This piece closes the back of an oil-filled gearcase and carries the front of its motor. One a product, 10,000 a year. Datum: motor axis and gearcase joint, seen from the gears, x right, y up, depths rearward, in mm.

- Gearcase: 127 square outline, gasket, M6 screws on a 92.08 square, 8 mm dowel sleeves round the top right and bottom left ones, 5 deep.
- Needle cups, 10 long, their thrust washers on the joint plane: 16 at (0, 22.86), 14 at (16.67, −22.62) and (−14.11, −15.90). The first bears 2.3 kN at a jam.
- Shaft seal 22 × 7, rear face at 16.
- Ball bearing 32 × 9, front face at 20, gear thrust 110 N either way. A 21.5 × 1 circlip turns before it.
- Motor tube: 79 bore, end at 25.
- M5 through bolts at (0, ±33.5), tips at 17.8.

Oiled for life; any position but motor downward.

Four shafts have to line up across this piece, so its seats for them are bored in one A380 die casting, whose die 10,000 a year pays for. Joint face, spigot and seats carry 0.5 mm of stock for machining.

The needle cups lie at the joint and the ball bearing 20 mm behind it. A 3.5 mm web, 10 mm behind the joint, carries the bosses for both. Round the web the collar is hollow and open to the gears; solid, it would be a thick ring that shrinks and turns porous.

The ball bearing sits between a shoulder and a circlip groove, because its thrust reverses. A 28 mm relief, 2.5 mm deep, clears the turning circlip by 3 mm all round and by 1.5 mm in front, and leaves 2 mm of shoulder for the outer ring.

The thrust washers cover the needle cups, so a slot across each needle boss leads oil under them. A 78.92 mm spigot centres the tube. The M5 threads hold 10.2 mm of bolt, two diameters, as aluminium needs.

CAD program (CadQuery, mm):

```python
"""Adapter.

z = 0 is the gearcase joint and +z points at the gears, so the brief's depths are negative here.
Names that end in _X count from the gearcase's mounting face, 63.5 in front of the joint.
"""

import math
import cadquery as cq

DRAFT, CORE_DRAFT, STOCK, CAST_FILLET, BLEND = 1.5, 3, 0.5, 1, 3  # die castings; STOCK comes off the machined faces
PLAY, PRESS, BALL_FIT = 0.08, 0.03, 0.01  # on the diameter: the spigot's slip fit; press fits; the ball bearing's H7 seat
LEAD_IN, LEAD_IN_ANGLE = 1, 30  # at the mouth of every bearing, seal and dowel seat
CASE_W, CASE_DEPTH, CASE_DRAFT = 127, 63, 2
SIDE_SLOPE, CROWN_R, CORNER_R = 7, 100, 12.7
WALL = 4
COLUMN_R = 7.5
BOSS_WALL = 3.5
OFFSET = 22.86  # the output shaft above the motor's axis
MOUNT_SQUARE = 92.08
CASE_SCREW_HOLE = 6.6
CASE_HEAD_BORE = 10.5
CASE_HEAD_DEPTH = 0.5
DOWEL_D = 8
DOWEL_SEAT = (6.5, 5.5)
JOINT_GAP = 0.5
PLATE_T, COLLAR_D, COLLAR_END = 10, 119, -25  # the adapter, from its joint face
FLOOR_T, WEB_Z, SUMP_D, SPIGOT_L = 3.5, -10, (81, 110), 3
APEX = CASE_W / 2 + CROWN_R * (1 / math.cos(math.radians(SIDE_SLOPE)) - 1)
CORNERS = [(i * MOUNT_SQUARE / 2, j * MOUNT_SQUARE / 2) for i, j in ((1, 1), (-1, 1), (-1, -1), (1, -1))]
DOWELS = CORNERS[::2]
ADAPTER_X = -CASE_DEPTH - JOINT_GAP
# gears: module, teeth, helix
MOTOR_PINION, FIRST_WHEEL = (0.8, 11, 20), (0.8, 55, -20)
FIRST_PINION, SECOND_WHEEL = (1, 15, 0), (1, 48, 0)
SECOND_PINION, OUTPUT_WHEEL = (1.25, 16, 0), (1.25, 50, 0)
SECOND_BEARING = 250  # direction from the output shaft to the second pinion shaft
HK1010_OD, HK1010_W = 14, 10
HK1210_OD = 16
CUP_SINK = 0.3
OIL_WAY_W = 3
OIL_WAY_DEPTH = 2
SEAT_DEPTH = HK1010_W + 2 * CUP_SINK
REGISTER_D = 79
TAP_ROOM = 1.5
BOLT_R = 33.5
BOLT_D = 5
BOLT_DRILL = 4.2
BOLT_BOSS_D = 10
BOLT_THREAD = 12.5
BOLTS = [(0, BOLT_R), (0, -BOLT_R)]
FRONT_BALL_OD = 32  # 6002
BALL_W = 9
BALL_RELIEF_D = 28
FRONT_BALL_X = -83.5
BORE_CLIP_GROOVE = 33.7
BORE_CLIP_SLOT = 1.3
BALL_BOSS_END = -33
MOTOR_SEAL, MOTOR_SEAL_X, SEAL_FLOOR_T, SEAL_FLOOR_BORE = (12, 22, 7), -79.5, 1.5, 18


def tan(degrees):
    return math.tan(math.radians(degrees))


def polar(r, angle, centre=(0, 0)):
    return centre[0] + r * math.cos(math.radians(angle)), centre[1] + r * math.sin(math.radians(angle))


def direction(a, b):
    return math.degrees(math.atan2(b[1] - a[1], b[0] - a[0]))


def pitch_r(gear):
    module, teeth, helix = gear
    return module * teeth / math.cos(math.radians(helix)) / 2


def first_axis():
    """The first pinion shaft lies at its centre distances from the armature and the second pinion shaft."""
    a, b, c = pitch_r(MOTOR_PINION) + pitch_r(FIRST_WHEEL), pitch_r(FIRST_PINION) + pitch_r(SECOND_WHEEL), math.hypot(*SECOND_AXIS)
    return polar(a, direction(MOTOR_AXIS, SECOND_AXIS) + math.degrees(math.acos((a * a + c * c - b * b) / (2 * a * c))))


MOTOR_AXIS, OUTPUT_AXIS = (0, 0), (0, OFFSET)
SECOND_AXIS = polar(pitch_r(SECOND_PINION) + pitch_r(OUTPUT_WHEEL), SECOND_BEARING, OUTPUT_AXIS)
FIRST_AXIS = first_axis()
ADAPTER_SEATS = {OUTPUT_AXIS: HK1210_OD, FIRST_AXIS: HK1010_OD, SECOND_AXIS: HK1010_OD}


def rod(d, z0, z1, draft=0, at=(MOTOR_AXIS,)):
    """A round from z0 to z1 at the given points; with draft it narrows from d at z0."""
    length = abs(z1 - z0)
    base, way = cq.Vector(0, 0, z0), cq.Vector(0, 0, math.copysign(1, z1 - z0))
    if draft:
        solid = cq.Solid.makeCone(d / 2, d / 2 - length * tan(draft), length, base, way)
    else:
        solid = cq.Solid.makeCylinder(d / 2, length, base, way)
    return cq.Workplane("XY").pushPoints(list(at)).eachpoint(lambda place: solid.moved(place))


def bored_seat(body, d, mouth, floor, at=(MOTOR_AXIS,)):
    lead_in = mouth + math.copysign(LEAD_IN, floor - mouth)
    return (
        body.cut(rod(d, mouth, floor, at=at))
        .cut(rod(d + 2 * LEAD_IN * tan(LEAD_IN_ANGLE), mouth, lead_in, LEAD_IN_ANGLE, at))
    )


def outline(arcs, inset, z):
    """A closed wire through tangent arcs (centre, radius, from angle, to angle), anticlockwise, moved in by the inset."""
    runs = [
        [polar(r - math.copysign(inset, b - a), angle, centre) for angle in (a, (a + b) / 2, b)]
        for centre, r, a, b in arcs
    ]
    end = runs[0][0]
    wire = cq.Workplane("XY", origin=(0, 0, z)).moveTo(*end)
    for start, middle, stop in runs:
        if math.dist(end, start) > 1e-6:
            wire = wire.lineTo(*start)
        wire = wire.threePointArc(middle, stop)
        end = stop
    return wire.close().val()


def drafted(arcs, z0, z1, draft):
    """The outline at z0, narrowing by the draft on its way to z1."""
    wires = [outline(arcs, 0, z0), outline(arcs, abs(z1 - z0) * tan(draft), z1)]
    return cq.Workplane(obj=cq.Solid.makeLoft(wires, True))


def edges_at(body, z):
    return body.edges().filter(lambda e: all(abs(e.positionAt(t).z - z) < 1e-4 for t in (0, 0.3, 0.6)))


def case_corners():
    """(x, y, radius) round a square whose sides bulge to a crown."""
    corner = math.sqrt(2) * APEX / (1 + tan(SIDE_SLOPE))
    return [p for k in range(4) for p in ((*polar(APEX, 90 * k), CROWN_R), (*polar(corner, 90 * k + 45), CORNER_R))]


def room_corners():
    """The inside of the case at the joint; a screw column stands out along each diagonal."""
    apex, side, screw = APEX - WALL / math.cos(math.radians(SIDE_SLOPE)), COLUMN_R * math.sqrt(2), MOUNT_SQUARE / 2
    notch = (apex - side) / (1 + tan(SIDE_SLOPE))
    half = [(notch + side, notch, BLEND), (screw, screw - side, 2 * BLEND)]
    quarter = [(apex, 0, CROWN_R - WALL), *half, *((y, x, r) for x, y, r in reversed(half))]
    return [(*polar(math.hypot(x, y), 90 * k + direction((0, 0), (x, y))), r) for k in range(4) for x, y, r in quarter]


def rounded(corners):
    """The arcs that round the corners of a polygon."""
    arcs = []
    for i, (x, y, r) in enumerate(corners):
        before = direction(corners[i - 1][:2], (x, y))
        after = direction((x, y), corners[(i + 1) % len(corners)][:2])
        turn = (after - before + 180) % 360 - 180
        side = math.copysign(90, turn)
        centre = polar(r / math.cos(math.radians(turn / 2)), before + turn / 2 + side, (x, y))
        arcs.append((centre, r, before - side, before - side + turn))
    return arcs


def crossing(r1, r2, centre):
    """The direction of a circle r2 from the motor's axis, and the angles at both centres to where it crosses r1."""
    c = math.hypot(*centre)
    a = math.degrees(math.acos((c * c + r1 * r1 - r2 * r2) / (2 * c * r1)))
    b = math.degrees(math.acos((c * c + r2 * r2 - r1 * r1) / (2 * c * r2)))
    return direction(MOTOR_AXIS, centre), a, b


def boss_cluster(hub_bore, bores):
    """Bosses round the bores, {centre: diameter}, blended into the one on the motor's axis."""
    hub = hub_bore / 2 + BOSS_WALL + BLEND
    bosses = []
    for centre, d in bores.items():
        r = d / 2 + BOSS_WALL + BLEND
        bosses.append((*crossing(hub, r, centre), centre, r))
    bosses.sort()
    arcs = []
    for i, (way, a, b, centre, r) in enumerate(bosses):
        following = bosses[(i + 1) % len(bosses)]
        gap = (following[0] - following[1] - way - a) % 360
        arcs += [
            (polar(hub, way - a), BLEND, way - a + 180, way + b),
            (centre, r - BLEND, way + b - 180, way - b + 180),
            (polar(hub, way + a), BLEND, way - b, way + a - 180),
            (MOTOR_AXIS, hub - BLEND, way + a, way + a + gap),
        ]
    return arcs


def bolt_recess():
    """The round recess on the motor side, with the bolt bosses left standing."""
    rim, boss = REGISTER_D / 2 - FLOOR_T - BLEND, BOLT_BOSS_D / 2 + BLEND
    arcs = []
    for centre in BOLTS:
        way, a, b = crossing(rim, boss, centre)
        arcs += [
            (polar(rim, way - a), BLEND, way - a, way + b),
            (centre, boss - BLEND, way + 180 + b, way + 180 - b),
            (polar(rim, way + a), BLEND, way - b, way + a),
            (MOTOR_AXIS, rim + BLEND, way + a, way + 180 - a),
        ]
    return arcs


def oil_way(centre, d, turn):
    """A slot across a boss, turned from the radial line; it leads oil under the thrust washer to the needles."""
    along = polar(1, direction(MOTOR_AXIS, centre) + turn)
    plane = cq.Plane(origin=(*centre, STOCK), xDir=(*along, 0), normal=(0, 0, -1))
    return (
        cq.Workplane(plane)
        .rect(d + 2 * (BOSS_WALL + BLEND), OIL_WAY_W)
        .extrude(STOCK + OIL_WAY_DEPTH, taper=2 * CORE_DRAFT)
    )


def adapter_casting():
    collar, spigot, web = COLLAR_END - STOCK, COLLAR_END - SPIGOT_L, WEB_Z - FLOOR_T
    shoulder, seal_floor = FRONT_BALL_X - ADAPTER_X, MOTOR_SEAL_X - ADAPTER_X
    body = drafted(rounded(case_corners()), STOCK, -PLATE_T, CASE_DRAFT)
    body = body.union(rod(COLLAR_D, -PLATE_T, collar, CASE_DRAFT))
    edges = edges_at(body, -PLATE_T).vals() + edges_at(body, collar).vals()
    body = body.newObject(edges).fillet(CAST_FILLET)
    body = body.union(rod(REGISTER_D + 2 * STOCK, collar, spigot, CORE_DRAFT))
    # gear side: the sump lies in the collar, round a web that carries the bosses
    body = (
        body.cut(drafted(rounded(room_corners()), STOCK, FLOOR_T - PLATE_T, CORE_DRAFT))
        .cut(rod(SUMP_D[1], FLOOR_T - PLATE_T, COLLAR_END + FLOOR_T, CORE_DRAFT))
        .union(rod(SUMP_D[0], WEB_Z, COLLAR_END + FLOOR_T, -CORE_DRAFT))
        .union(drafted(boss_cluster(MOTOR_SEAL[1], ADAPTER_SEATS), WEB_Z, STOCK, CORE_DRAFT))
    )
    for axis, seat in ADAPTER_SEATS.items():
        body = body.cut(oil_way(axis, seat, 60))
    # motor side
    body = body.cut(drafted(bolt_recess(), spigot, web, CORE_DRAFT))
    body = body.union(rod(FRONT_BALL_OD + 2 * WALL, web, BALL_BOSS_END, CORE_DRAFT))
    edges = [edge for z in (web, COLLAR_END + FLOOR_T, FLOOR_T - PLATE_T) for edge in edges_at(body, z).vals()]
    # the underside of the plate is level with the web; only the edges within the sump are wanted there
    edges += [e for e in edges_at(body, WEB_Z).vals() if math.hypot(e.startPoint().x, e.startPoint().y) < SUMP_D[1] / 2]
    body = body.newObject(edges).fillet(CAST_FILLET)
    body = (
        body.cut(rod(FRONT_BALL_OD - 2 * STOCK, BALL_BOSS_END, shoulder - STOCK, DRAFT))
        .cut(rod(BALL_RELIEF_D, shoulder - STOCK, seal_floor - SEAL_FLOOR_T, CORE_DRAFT))
        .cut(rod(MOTOR_SEAL[1] - 2 * STOCK, STOCK, seal_floor + STOCK, DRAFT))
        .cut(rod(SEAL_FLOOR_BORE, seal_floor + STOCK, seal_floor - SEAL_FLOOR_T, CORE_DRAFT))
    )
    for axis, seat in ADAPTER_SEATS.items():
        body = body.cut(rod(seat - 2 * STOCK, STOCK, STOCK - SEAT_DEPTH, CORE_DRAFT, [axis]))
    return (
        body.cut(rod(CASE_SCREW_HOLE - STOCK, STOCK, -PLATE_T, CORE_DRAFT, CORNERS))
        .cut(rod(BOLT_DRILL - STOCK, spigot, spigot + 2 * BOLT_D, CORE_DRAFT, BOLTS))
    )


spigot, shoulder = COLLAR_END - SPIGOT_L, FRONT_BALL_X - ADAPTER_X
ring = (
    cq.Workplane("XY", origin=(0, 0, spigot))
    .circle(COLLAR_D / 2)
    .circle((REGISTER_D - PLAY) / 2)
    .extrude(SPIGOT_L)
)
part = adapter_casting().cut(rod(2 * CASE_W, 0, STOCK)).cut(ring)
part = bored_seat(part, FRONT_BALL_OD + BALL_FIT, BALL_BOSS_END, shoulder)
part = part.cut(rod(BORE_CLIP_GROOVE, shoulder - BALL_W, shoulder - BALL_W - BORE_CLIP_SLOT))
part = bored_seat(part, MOTOR_SEAL[1], 0, MOTOR_SEAL_X - ADAPTER_X)
for axis, seat in ADAPTER_SEATS.items():
    part = bored_seat(part, seat - PRESS, 0, -SEAT_DEPTH, [axis])
part = part.cut(rod(CASE_SCREW_HOLE, 0, -PLATE_T, at=CORNERS))
part = part.cut(rod(CASE_HEAD_BORE, CASE_HEAD_DEPTH - PLATE_T, COLLAR_END, at=CORNERS))
part = bored_seat(part, DOWEL_D, 0, -DOWEL_SEAT[1], DOWELS)
part = part.cut(rod(BOLT_D, spigot, spigot + BOLT_THREAD, at=BOLTS))
part = part.cut(rod(BOLT_DRILL, spigot, spigot + BOLT_THREAD + TAP_ROOM, at=BOLTS))

result = part
```
